- Keeps a belt sander's tracking screw from turning once the belt runs true.
- Datum: the flat face of a cast ear, about 10 mm in radius, through which the M8 x 1.25 screw passes square.
- The screw's knurled head, 22 mm in diameter, starts 20 mm above that face and moves by about 1 mm in use.
- A second screw stands 56 mm away.
- Set and released by fingers, without tools, each time the tracking is changed.
- The screw carries about 170 N along its axis, or 340 N when it steers alone with the second one backed off, and vibrates at up to 96 Hz, in wood dust.
- Two per machine, 2,000 a year.

Fingers must grip the nut between the ear and the screw's head, 20 mm apart. The nut is 12 mm high, which leaves 8 mm to the head.

Its lower half is a plain collar of 14 mm diameter. This lifts the knurl 6 mm off the casting, so fingertips get round it. The knurled half is 22 mm across, like the screw's head. Half a newton-metre by hand clamps with 0.5/(0.2 x 0.008) = 310 N, 1.8 times the 170 N on the screw when both bear, but only 0.9 times the 340 N when one bears alone. The load doesn't slacken the nut, though: it pushes the screw towards its head, as the nut does, and so adds to the grip in the ear's thread.

The M8 thread runs the full 12 mm. Free-cutting steel 11SMnPb30 is turned, tapped and knurled on the bar in one go, with 0.8 mm chamfers at the knurl's ends. Blackening is enough indoors.

CAD program (CadQuery, mm):

```python
"""Lock nut."""

import cadquery as cq

KNURL_D = 22
LOCK_H = 12

bore = 8

collar = cq.Workplane("YZ").circle(7).extrude(LOCK_H - 6)

knurled = (
    cq.Workplane("YZ", origin=(LOCK_H - 6, 0, 0))
    .circle(KNURL_D / 2)
    .extrude(6)
    .edges("%CIRCLE")
    .chamfer(0.8)
)

result = collar.union(knurled).cut(cq.Workplane("YZ").circle(bore / 2).extrude(LOCK_H))
```
